This is the tilting knuckle of a robot wrist, which turns ±115° between two cheeks 84 mm apart, with a wall 104 mm behind the tilt axis, and holds the greased mitre gears and the reducer that turn the tool. From the wrist centre, with z along the tilt axis and y towards the tool, it joins a driving hub of 34 mm diameter at z −34 (six M5 threads and two 5 mm dowels on radius 11.5), a 50 mm bearing spigot ending at z 36 with four M4 screws on radius 20.5, and a 62 mm reducer seated at y 26.5, whose 25 mm nose reaches in to y 20.5 and whose ten M3 screws lie on radius 28.2. The 21.5 mm mitre gears sit 7 to 20 mm out along +z and +y. Round the driving hub a fixed ring of 57 mm diameter reaches in through the cheek to z −41. It carries 10 kg, takes 51 N m at peak, and is made 200 times a year.

Bores from three sides meet in one light block, which suits a sand casting in aluminium A356. A core roughs out the rooms and milling finishes the seats.

The body is 80 mm wide, 2 mm clear of each cheek and 1 mm clear of the fixed ring round the driving hub. Its rear corners swing on a radius of 69 mm, well inside the 104 available.

The room on the tilt axis is 32 mm wide. The mitre gear needs less, but the M5 heads on radius 11.5 reach out to 15.75 mm, and they are tightened from inside. They clamp a 9 mm web against the driving hub.

Towards the tool a neck of 79 mm diameter leaves 8.5 mm of wall round the reducer, whose M3 threads lie in the floor of its seat. A 26 mm way behind it clears the reducer's nose. Grease goes in through an M10×1 plug at the back.

The part in CadQuery (millimetres):

```python
"""Tilt body."""

import math
import cadquery as cq

LEAD_IN = 0.5
SLIP = 0.02
PITCH = {3: 0.5, 4: 0.7}  # ISO 261 coarse
CLEARANCE = {5: 5.5}  # ISO 273 medium


def polar(radius, angle):
    return radius * math.cos(math.radians(angle)), radius * math.sin(math.radians(angle))


def ring_of(count, radius, start=0):
    return [polar(radius, start + 360 * k / count) for k in range(count)]


def both_sides(circles):
    """Circles up the right side, and their mirror images down the left."""
    return circles + [(-x, y, r) for x, y, r in circles[::-1] if x]


def outline(circles, grow=0, z=0):
    """A band drawn anticlockwise round circles (x, y, r)."""
    rounds = [(cq.Vector(x, y, z), r + grow) for x, y, r in circles]
    spans = list(zip(rounds, rounds[1:] + rounds[:1]))
    normals = [
        math.degrees(math.atan2((b - a).y, (b - a).x) - math.acos((ra - rb) / (b - a).Length))
        for (a, ra), (b, rb) in spans
    ]
    edges = []
    for k, ((a, ra), (b, rb)) in enumerate(spans):
        wrap = (normals[k] - normals[k - 1]) % 360
        arc = [a + cq.Vector(*polar(ra, normals[k - 1] + wrap * t), 0) for t in (0, 0.5, 1)]
        edges.append(cq.Edge.makeThreePointArc(*arc))
        edges.append(cq.Edge.makeLine(arc[-1], b + cq.Vector(*polar(rb, normals[k]), 0)))
    return cq.Wire.assembleEdges(edges)


def seat(d, depth):
    """A fine bore with a lead-in, sunk from z = 0."""
    r = d / 2
    return (
        cq.Workplane("XZ")
        .polyline([(0, 0), (r + LEAD_IN, 0), (r, -LEAD_IN), (r, -depth), (0, -depth)])
        .close()
        .revolve(360, (0, 0, 0), (0, 1, 0))
    )


JOURNAL = 50.007  # for ball bearing 6810-2RS/C3, 50x65x7
PLUG, PLUG_PITCH, PLUG_LENGTH = 10, 1, 8  # DIN 906 M10x1
TILT_HALF, NECK_RADIUS, NECK_END, BEVEL_ROOM, TILT_WALL = 40, 39.5, 50, 32, -25
NECK_MARK = -106  # where the neck and the tool flange have their zero marks
TILT_BODY = both_sides([(39, -46, 9), (32, 0, 14), (18, 26, 14)])
TRUNNION_SPIGOT, TRUNNION_SCREWS, TILT_PLUG = 36, ring_of(4, 20.5, 45), -54.5
TILT_SCREWS, TILT_DOWELS = [spot for k, spot in enumerate(ring_of(8, 11.5)) if k % 4], ring_of(2, 11.5)
FLANGE_REDUCER_SCREWS = ring_of(10, 28.2)
TILT_REDUCER_HUB = (34, 34)
FLANGE_REDUCER_NOSE = 25
FLANGE_REDUCER_BODY = (62, 26.5)

# the drafted body, faced on the trunnion and reducer sides, and its neck
half = TILT_HALF + 2
sections = [outline(TILT_BODY, -1, -half), outline(TILT_BODY, 0, 0), outline(TILT_BODY, -1, half)]
body = (
    cq.Workplane(obj=cq.Solid.makeLoft(sections, True))
    .faces("|Z")
    .edges()
    .fillet(7)
    .intersect(cq.Workplane("XY").box(200, 200, 2 * TILT_HALF))
    .union(cq.Workplane("XZ").circle(NECK_RADIUS).extrude(-NECK_END))
)

# trunnion spigot, bevel room and reducer hub
body = (
    body.cut(seat(JOURNAL + SLIP, TILT_HALF - TRUNNION_SPIGOT).translate((0, 0, TILT_HALF)))
    .cut(
        cq.Workplane("XY", origin=(0, 0, TILT_WALL))
        .circle(BEVEL_ROOM / 2)
        .extrude(TILT_HALF - TILT_WALL)
    )
    .cut(
        seat(TILT_REDUCER_HUB[0], TILT_HALF - TILT_REDUCER_HUB[1])
        .rotate((0, 0, 0), (1, 0, 0), 180)
        .translate((0, 0, -TILT_HALF))
    )
)

# flange reducer and mitre gear way
body = body.cut(
    seat(FLANGE_REDUCER_BODY[0], NECK_END - FLANGE_REDUCER_BODY[1])
    .rotate((0, 0, 0), (1, 0, 0), -90)
    .translate((0, NECK_END, 0))
).cut(
    cq.Workplane("XZ", origin=(0, NECK_END, 0))
    .circle((FLANGE_REDUCER_NOSE + 1) / 2)
    .extrude(NECK_END - 4)
)

# trunnion screws
body = (
    body.copyWorkplane(cq.Workplane("XY", origin=(0, 0, TRUNNION_SPIGOT)))
    .pushPoints(TRUNNION_SCREWS)
    .circle(4 / 2)
    .cutBlind(-10)
    .pushPoints(TRUNNION_SCREWS)
    .circle((4 - PITCH[4]) / 2)
    .cutBlind(-(10 + 2 * PITCH[4]))
)

# reducer screws and dowels; the dowels are held here, and slip in the other piece
wall = TILT_REDUCER_HUB[1] + TILT_WALL
body = (
    body.copyWorkplane(cq.Workplane("XY", origin=(0, 0, -TILT_REDUCER_HUB[1])))
    .pushPoints(TILT_SCREWS)
    .circle(CLEARANCE[5] / 2)
    .cutBlind(wall + 1)
    .pushPoints(TILT_DOWELS)
    .circle((5 - SLIP) / 2)
    .cutBlind(wall + 1)
)

# grease plug
body = body.cut(
    cq.Workplane("XZ", origin=(0, TILT_PLUG + 42, 0)).circle((PLUG - PLUG_PITCH) / 2).extrude(50)
).cut(
    cq.Workplane("XZ", origin=(0, TILT_PLUG + PLUG_LENGTH + 2, 0)).circle(PLUG / 2).extrude(20)
)

# flange reducer screws
body = (
    body.copyWorkplane(cq.Workplane("XZ", origin=(0, FLANGE_REDUCER_BODY[1], 0)))
    .pushPoints(FLANGE_REDUCER_SCREWS)
    .circle(3 / 2)
    .cutBlind(10.5)
    .pushPoints(FLANGE_REDUCER_SCREWS)
    .circle((3 - PITCH[3]) / 2)
    .cutBlind(10.5 + 2 * PITCH[3])
)

# zero marks: with an axis at its zero, those on the two pieces that it joins stand in line
tilt_mark = cq.Workplane("YZ", origin=(46 - 2.5, 0, 0)).center(0, -32).circle(3 / 2).extrude(10)
neck_marks = (
    cq.Workplane("XY", origin=(0, 0, NECK_RADIUS - 2.5))
    .pushPoints([(0, 42.5), (0, 47)])
    .circle(3 / 2)
    .extrude(10)
    .rotate((0, 0, 0), (0, 1, 0), 90 + NECK_MARK)
)

result = body.cut(tilt_mark).cut(neck_marks)
```
